When a bench syringe pump fills its syringes, a 2.5 mm stainless plate pulls the plungers back, and this part gives that plate the thread by which an M4 screw holds it to the pusher. The screw comes from the pusher side through a 6 mm hole in the plate and pulls towards the pusher with 157 N in normal work, or up to 385 N if the motor stalls; the thread must not turn in the plate when the user turns the screw. On the syringe side there is room for 9 mm in diameter and 2.5 mm in height, since at the end of the stroke another plate closes round it; it is wiped with 70% ethanol, and the yearly need is 800.

A thread cut in the plate itself would have only 2.5 / 0.7 = 3.6 turns of M4. A separate nut doubles that to 5 mm of thread, half inside the plate and half in front of it.

The flange goes on the syringe side, so the screw pulls it against the plate and the press fit doesn't have to carry the load. At 8 mm diameter on a 6 mm shank it bears on 21.6 mm², and a stall gives 385 / 21.6 = 18 MPa. It is 2.5 mm high and has 0.5 mm of room all round in the 9 mm space.

The shank is 6.04 mm in diameter for the 6 mm hole. That interference stops it turning with the screw, and a small chamfer leads it in under an arbor press. But the wall round the thread is only 1 mm, so most of the 0.04 mm reaches the thread, and a normal M4 fit (6H/6g) may have as little as 0.02 mm of play: with the thread left as it is after pressing, the screw could bind. So once the nut is in the plate, an M4 tap (6H) is run through it from the flange side, where the thread is hardly squeezed and guides the tap. The shank ends flush with the plate's back, where the thumb discs are gripped. The nut is turned from stainless 303, which cuts cleanly and withstands ethanol.

The model, in FreeCAD:

```python
"""Draw nut. Pressed into the plunger retainer; its flange takes the draw screw's pull."""

import FreeCAD as App
import Part
from FreeCAD import Vector

TIGHT = 0.04  # press fit; it squeezes the M4 thread, which is tapped again once the nut is in the plate
DRAW_NUT_HOLE, DRAW_NUT_D, DRAW_NUT_H = 6, 8, 2.5
PLATE_T = 2.5


def turned(profile):
    """A piece revolved about z from (radius, z) corners."""
    points = [Vector(r, 0, z) for r, z in profile]
    face = Part.Face(Part.makePolygon(points + points[:1]))
    return face.revolve(Vector(0, 0, 0), Vector(0, 0, 1), 360)


shank, flange = (DRAW_NUT_HOLE + TIGHT) / 2, DRAW_NUT_D / 2

result = turned([(2, -PLATE_T), (shank - 0.2, -PLATE_T), (shank, 0.2 - PLATE_T), (shank, 0), (flange, 0), (flange, DRAW_NUT_H), (2, DRAW_NUT_H)])
Part.show(result)
```
